Long circuit boards lie in two bays beside the coils of a linear motor. Each bay needs a lid that keeps splinters out and holds its board down.

Datum: middle of the board's upper face.
- The board is 9.6 mm wide. The bay reaches 5.0 mm to one side of the middle and 4.9 mm to the other, and is 292 mm long between its end plates.
- Twelve M1.6 threads lie in the steel below the board, on the centreline at 24 mm pitch, with holes through the board.
- Soldered coil wires cross the board 6 mm beside each thread, up to 1.2 mm high.
- One board has an earth screw 117 mm from the middle, 3.1 mm high.
- Guide blocks pass 5.5 mm above the board.
- The lid must not short the joints.
- Quantity: 240 a year.

Live joints lie right under the lid, so it is plastic: acetal, which mills cleanly from strip. At 240 a year a mould for a part this long would not pay.

The lid is a 1 mm plate whose top lies 4.5 mm above the board, 1 mm under the passing guide blocks. Its underside is at 3.5 mm, which clears the earth screw by 0.4 mm.

A rib 5 mm long reaches down to the board at each of the twelve screws. The screw therefore clamps rib and board together and does not bend the thin plate. The wires pass 6 mm from the screws, well outside the ribs' 2.5 mm.

The strip is 9.6 × 291.6 mm, which leaves 0.1 to 0.2 mm on every side. The M1.6 screws are countersunk 0.2 mm below the surface, so nothing stands up into the carriage's path.

CAD program (build123d, mm):

```python
"""Wiring cover. Closes the bay between stator and rail, level with the coils. A rib at each screw holds the board down."""

from build123d import *

HANGS = (Align.CENTER, Align.CENTER, Align.MAX)
CUT = Mode.SUBTRACT
CLEARANCE = {1.6: 1.8, 2: 2.4, 3: 3.4, 4: 4.5, 5: 5.5, 6: 6.6}
SUNK_HEAD = {1.6: (3, 0.9), 3: (6.72, 2)}  # countersunk: head, key


def row(count, pitch):
    """Evenly spaced places about zero."""
    return [(i - (count - 1) / 2) * pitch for i in range(count)]


def across(length, middle=0):
    return middle - length / 2, middle + length / 2


def oblong(x, y, corner=0):
    """An outline between two limits each way. In all outlines, a corner's third number is its radius or, if negative, its chamfer."""
    (x0, x1), (y0, y1) = sorted(x), sorted(y)
    return [(x0, y0, corner), (x1, y0, corner), (x1, y1, corner), (x0, y1, corner)]


BASE_T = 10
BED_L = 292
BED_T = 9
BED_Z = BASE_T + BED_T
RAIL_W = 9
RAIL_Y = 35
STATOR_PROUD = 1
STATOR_L = BED_L - 0.4
WIRING_BAY = (2 * RAIL_Y - RAIL_W - 0.2, 4.5)
STRIP_W = 9.6
STRIP_HOLES = row(12, 24)
STRIP_SINK = 0.2
BOARD_T = 1
BOARD_Z = BED_Z - WIRING_BAY[1]
STRIP_Z, STRIP_RIB = BOARD_Z + BOARD_T, 5  # ribs hold the boards down
STRIP_H = BED_Z + STATOR_PROUD - STRIP_Z


def on_top(z, places):
    return Locations(*[(x, y, z) for x, y in places])


def bore(d, depth):
    Cylinder(d / 2, depth, align=HANGS, mode=CUT)


def countersunk(size, through, sink=0):
    radius = SUNK_HEAD[size][0] / 2 + sink
    bore(CLEARANCE[size], through)
    Cone(0, radius, radius, align=HANGS, mode=CUT)


def outline(*corners):
    """A closed outline in a sketch, whichever way round it is given, with the radii and chamfers of its corners."""
    points = [corner[:2] for corner in corners]
    area = sum(a[0] * b[1] - b[0] * a[1] for a, b in zip(points, points[1:] + points[:1]))
    Polygon(*(points if area > 0 else points[::-1]), align=None)
    for x, y, size in (corner for corner in corners if any(corner[2:])):
        (fillet if size > 0 else chamfer)(vertices().sort_by_distance((x, y, 0))[0], abs(size))


with BuildPart() as part:
    with BuildSketch(Plane.XZ):
        outline(*oblong(across(STATOR_L), (STRIP_H - STATOR_PROUD, STRIP_H)))
        with Locations(*[(x, STRIP_H / 2) for x in STRIP_HOLES]):
            Rectangle(STRIP_RIB, STRIP_H)
    extrude(amount=STRIP_W / 2, both=True)
    with on_top(STRIP_H, [(x, 0) for x in STRIP_HOLES]):
        countersunk(1.6, STRIP_H, STRIP_SINK)

result = part.part
```
